This housing joins a drone's hopper outlet to its spreading disc. Datum: outlet axis, at the underside of the collar above.

- Collar: 140 mm flange, three 2.9 mm screws on a 131 mm circle.
- Gate: turns 90 degrees below the collar; 4 mm thick, bore 38, 120 over its teeth. Two windows, 74 degrees wide, from radius 31 to 52.
- Motor under the gate: 60 mm across, top face 7 mm below datum, four M3 screws on a 22 mm circle, 8 mm shaft upward.
- Servo: axis 78 mm to the right, 9 mm shaft boss; ears 10 mm above datum, screws 14 mm ahead and 34 behind, 5 either side. It drives a 42 mm pinion level with the gate.
- Controller: 34 mm long, 30 wide, taped on top of the housing, its middle 38 mm ahead and 84 to the right. The motor's lead runs down from it through a grommet in a 7 mm hole, 28 mm behind and 95 to the right.
- Disc: 250 mm across, vane tops 76 mm below.
- A 20 mm crossbar: axis 93 mm ahead, 4 below; the housing must not swing into it.
- 20 kg of fertiliser a minute; rinsed daily. 2,000 a year.

Deck, gate bearing, motor mount and skirt must line up on one axis, so they are one PA6-GF30 moulding with 2.5 mm walls, from a mould that opens straight.

Two windows in the deck match the gate's, so a quarter turn shuts them with 16 degrees of overlap at each edge. The gate turns on a 37.7 mm boss under the deck. The motor screws against that boss and closes a 4.5 mm gap round the 4 mm gate, so the gate needs no fastener.

The skirt spreads to 332 mm across and ends 74 mm down, 2 mm above the vanes: granules leave below it, and those that bounce up are turned back. A 3 mm lip stiffens its edge, with two gaps that drain it.

A lobe on the deck covers the pinion, and four posts lift the servo to its ears. Two ribs end 1 mm behind the crossbar, so that the housing meets it before it can swing.

The part in CadQuery (millimetres):

```python
"""Spreader shroud. The brief's datum is at Z = 222 on the Z axis; X runs aft, Y to the right and Z up."""

import math
import cadquery as cq

WALL, DRAFT, SLIDE_DRAFT, RIB = 3, 1, 0.6, 2
COVER_R = 1.2
RIB_R = 0.6
CORNER_TURN, CREASE_TURN = 55, 33  # a wall turns by more than this at a corner, and at a crease between two facets
CLEAR = {3: 3.4, 4: 4.5, 5: 5.5, 6: 6.6}  # ISO 273 clearance holes
PILOT = {2.9: 2.4, 3.9: 3.2}  # for thread-forming screws
RAIL_X = 29
LEG_PITCH = 288
LEG_XS = (RAIL_X - LEG_PITCH / 2, RAIL_X + LEG_PITCH / 2)
CROSS_D = 20
LEAD_HOLE = 7
YOKE_PLAY = 1
SPREADER_X = -22
SPREADER_DECK = 222
SHROUD_WALL = 2.5
SHROUD = [(166, 148), (165.8, 156), (84, 170), (80.5, 174), (80, 190), (77, 193), (71, 194), (70, SPREADER_DECK)]
RIM_BEAD = (2.2, 3)  # width and height
COLLAR_PCD = 131
BUMPER_Y = 40  # two ribs of the shroud stand close behind the front crossbar
MODULE = 1.5
GATE_TEETH = 78
PINION_TEETH = 26
GATE_T = 4
GATE_HUB = 38
WINDOW = (31, 52, 74)
PINION_Y = MODULE * (GATE_TEETH + PINION_TEETH) / 2
DISC_LEAD = (28, PINION_Y + 17)
SERVO_SCREWS = [(x, y) for x in (-14, 34) for y in (-5, 5)]  # standard servo, 48 x 10
SPINNER_Z = SPREADER_DECK - SHROUD_WALL - GATE_T - 0.5
SPINNER_PCD = 22


def polar(r, degrees):
    return (r * math.cos(math.radians(degrees)), r * math.sin(math.radians(degrees)))


def bolt_circle(d, count=4, start=45):
    return [polar(d / 2, start + 360 * k / count) for k in range(count)]


def taper(height, draft=DRAFT):
    return abs(height) * math.tan(math.radians(draft))


def inset(points, by):
    """The outline with every side moved inward."""
    sides = list(zip(points, points[1:] + points[:1]))
    sense = math.copysign(1, sum(a[0] * b[1] - a[1] * b[0] for a, b in sides))
    normals = [cq.Vector(a[1] - b[1], b[0] - a[0]).normalized() * sense for a, b in sides]
    moves = [(m + n) * (by / (1 + m.dot(n))) for m, n in zip(normals[-1:] + normals, normals)]
    return [(x + move.x, y + move.y) for (x, y), move in zip(points, moves)]


def prism(w, h, at, z0, z1, draft=DRAFT, r=0):
    """A block, w by h with corners of radius r at z0, widening by the draft on its way to z1."""
    grow = taper(z1 - z0, draft)
    base = cq.Sketch().rect(w + 2 * grow, h + 2 * grow)
    if r:
        base = base.vertices().fillet(r + grow)
    return cq.Workplane("XY", origin=(at[0], at[1], z1)).placeSketch(base).extrude(z0 - z1, taper=draft)


def turned(profile):
    """A profile of (radius, height) revolved about the Z axis."""
    return cq.Workplane("XZ").polyline(profile).close().revolve(360, (0, 0), (0, 1))


def peg(d, z0, z1, at=(0, 0), draft=0):
    """A round boss or hole, d across at z0."""
    profile = [(0, z0), (d / 2, z0), (d / 2 - taper(z1 - z0, draft), z1), (0, z1)]
    return turned(profile).translate((at[0], at[1], 0))


def inside_corners(part, turn=CORNER_TURN, step=WALL):
    """The sharp inside edges where two walls meet; smaller turns and lower steps are left out."""
    solid = part.val()
    corners = []
    for edge in solid.Edges():
        faces = edge.ancestors(solid, "Face").Faces()
        if len(faces) != 2:
            continue
        a, b = faces
        at = edge.positionAt(0.5)
        m, n = a.normalAt(at), b.normalAt(at)
        if math.degrees(m.getAngle(n)) > turn:
            along = n.cross(m).normalized()
            on_a = cq.Vertex.makeVertex(*(at + m.cross(along) * step).toTuple())
            on_b = cq.Vertex.makeVertex(*(at - n.cross(along) * step).toTuple())
            if max(a.distance(on_a), b.distance(on_b)) < 0.4:
                corners.append(edge)
    return corners


COLLAR_SCREWS = bolt_circle(COLLAR_PCD, 3, 30)


def shroud_skin(wall):
    rim = SHROUD[0][1]
    section = inset([(-20, rim - 2 * wall), (SHROUD[0][0], rim - 2 * wall), *SHROUD[1:], (-20, SPREADER_DECK)], wall)
    x0, x1, y0, y1 = -58 + wall, 42 - wall, 20 + wall, PINION_Y + 26 - wall
    middle = ((x0 + x1) / 2, (y0 + y1) / 2)
    lobe = prism(x1 - x0, y1 - y0, middle, SPREADER_DECK - wall, rim + 4, DRAFT, 12 - wall)
    return turned([(max(r, 0), z) for r, z in section]).union(lobe)


def make_spreader_shroud():
    under = SPREADER_DECK - SHROUD_WALL
    (r, z), (width, height) = SHROUD[1], RIM_BEAD
    bead = turned([(r, z), (r - 0.1, z + height), (r - width + 0.1, z + height), (r - width, z)])
    x0, x1 = LEG_XS[0] + CROSS_D / 2 + YOKE_PLAY - SPREADER_X, -50
    rib = prism(x1 - x0, RIB, ((x0 + x1) / 2, BUMPER_Y), SPREADER_DECK, z + 10, SLIDE_DRAFT)
    shroud = shroud_skin(0).union(bead).union(rib).union(rib.mirror("XZ")).cut(shroud_skin(SHROUD_WALL))
    for at in COLLAR_SCREWS:
        shroud = shroud.union(peg(6.5, under + 1, under - 7, at, DRAFT))
    shroud = shroud.newObject(inside_corners(shroud, CREASE_TURN, RIB)).fillet(COVER_R)

    drain = prism(6, 8, (0, r), z - 1, z + height + 1, 3).cut(shroud_skin(0))
    shroud = shroud.cut(drain).cut(drain.mirror("XZ"))  # drains
    shroud = shroud.union(peg(GATE_HUB - 0.3, under + 1, SPINNER_Z))  # the gate turns on it
    shroud = shroud.cut(peg(GATE_HUB - 2 * WALL, SPREADER_DECK, SPINNER_Z + WALL, draft=3))
    for at in COLLAR_SCREWS:
        shroud = shroud.cut(peg(PILOT[2.9], SPREADER_DECK, under - 8, at))

    deck = cq.Workplane("XY", origin=(0, 0, SPREADER_DECK))
    depth = SPREADER_DECK - SPINNER_Z
    inner, outer, angle = WINDOW
    window = (
        deck.moveTo(*polar(inner, -angle / 2))
        .threePointArc(polar(inner, 0), polar(inner, angle / 2))
        .lineTo(*polar(outer, angle / 2))
        .threePointArc(polar(outer, 0), polar(outer, -angle / 2))
        .close()
        .extrude(-depth)
        .edges("|Z")
        .fillet(3)
    )
    shroud = (
        shroud.cut(window)
        .cut(window.mirror("YZ"))
        .cut(deck.pushPoints(bolt_circle(SPINNER_PCD)).circle(CLEAR[3] / 2).extrude(-depth))
        .cut(deck.circle(4.3).extrude(-depth))
        .cut(deck.pushPoints([(0, PINION_Y)]).circle(6.1).extrude(-depth))
        .cut(deck.pushPoints([DISC_LEAD]).circle(LEAD_HOLE / 2).extrude(-depth))
    )

    for x, y in SERVO_SCREWS:
        shroud = shroud.union(peg(6.5, SPREADER_DECK + 10, under, (x, PINION_Y + y), -DRAFT))
        shroud = shroud.cut(peg(PILOT[2.9], SPREADER_DECK + 10, SPREADER_DECK, (x, PINION_Y + y)))
    rounds = [
        edge
        for edge in inside_corners(shroud)
        if edge.geomType() == "CIRCLE" and edge.radius() < GATE_HUB / 2 - 1
    ]
    return shroud.newObject(rounds).fillet(RIB_R)


result = make_spreader_shroud()
```
